A 5 mm motor lead has to cross a robot's wrist joint, which swings through 270°, by way of a reducer whose hollow shaft has a 19 mm bore and spins at up to 3570 rpm. The lead arrives on the far side as a flat coil that winds up and lets out as the wrist swings. This part turns with the wrist, guides the lead through the shaft and gives the coil its core. From the reducer's output face, the wrist's wall is 8 mm thick in front, with a 16 mm hole. Behind, the spinning parts end at 59.5 mm, a fixed tray with a 37.5 mm hole carries the coil from 62 to 64 mm, and a cover lies at 76 mm. The lead is threaded before its plugs go on. 400 a year.

The lead must be shielded from the shaft and wound without a kink, so one turned piece combines a tube and a drum. Aluminium 6061-T6 keeps a slim tube straight and takes a fine thread.

The shank is 18 mm across, 0.5 mm clear of the shaft all round, with an 11 mm bore for the 5 mm lead. At the front it steps down to a 16 mm pilot and an M15 × 1 thread. A thin nut inside the wrist pulls the shoulder against the wall.

The drum is 36 mm across and lies between 61 and 73.5 mm, so it clears the tray by 0.75 mm, the spinning parts by 1.5 mm and the cover by 2.5 mm. On it the lead's centre line bends at a radius of 20.5 mm.

A 20 mm window lets the lead turn inward, and a 3.5 mm hole takes the tie that anchors it. The bore's ends are flared, and the piece is tumbled smooth.

The model, in CadQuery:

```python
"""Lead tube. Turns with the wrist, and carries the J6 lead from the coil on its drum through the reducer's fast hollow shaft."""

import cadquery as cq

PLAY = 0.06  # taken off the diameter of each spigot and journal
LEAD = 0.5  # lead-in chamfer of seats and spigots

J5_REDUCER_BORE = 19
DRUM_D, DRUM_WALL, DRUM_ENDS = 36, 2.5, (-73.5, -61)
DRUM_FLOOR, DRUM_WINDOW, DRUM_WINDOW_ANGLE, TIE_ANGLE, TIE_HOLE_D = DRUM_ENDS[1] - DRUM_WALL, 20, 115, 170, 3.5
LEAD_PILOT_D = 16
LEAD_THREAD = (15, 1)
LEAD_SHANK_R, LEAD_PILOT_R, LEAD_THREAD_R, LEAD_TUBE_END = J5_REDUCER_BORE / 2 - 0.5, (LEAD_PILOT_D - PLAY) / 2, LEAD_THREAD[0] / 2, (6.5, 12.5)
LEAD_TUBE_PROFILE = [(DRUM_D / 2 - DRUM_WALL, DRUM_ENDS[0]), (DRUM_D / 2, DRUM_ENDS[0]), (DRUM_D / 2, DRUM_ENDS[1]), (11.5, DRUM_ENDS[1]), (LEAD_SHANK_R, DRUM_ENDS[1] + 2.5),
                     (LEAD_SHANK_R, 0), (LEAD_PILOT_R, 0), (LEAD_PILOT_R, 4.5), (LEAD_THREAD_R, 5), (LEAD_THREAD_R, LEAD_TUBE_END[1] - LEAD), (LEAD_THREAD_R - LEAD, LEAD_TUBE_END[1]),
                     (6.3, LEAD_TUBE_END[1]), (5.5, LEAD_TUBE_END[1] - 2), (5.5, DRUM_FLOOR + 5), (10, DRUM_FLOOR), (DRUM_D / 2 - DRUM_WALL, DRUM_FLOOR)]

tube = cq.Workplane("XZ").polyline(LEAD_TUBE_PROFILE).close().revolve(360, (0, 0, 0), (0, 1, 0))

window = (
    cq.Workplane("XY", origin=(0, 0, DRUM_ENDS[0]))
    .box(DRUM_D, DRUM_WINDOW, DRUM_FLOOR - DRUM_ENDS[0], centered=(False, True, False))
    .rotate((0, 0, 0), (0, 0, 1), DRUM_WINDOW_ANGLE)
)

tie_hole = (
    cq.Workplane("YZ", origin=(0, 0, DRUM_FLOOR - 2))
    .circle(TIE_HOLE_D / 2)
    .extrude(DRUM_D)
    .rotate((0, 0, 0), (0, 0, 1), TIE_ANGLE)
)

result = tube.cut(window).cut(tie_hole)
```
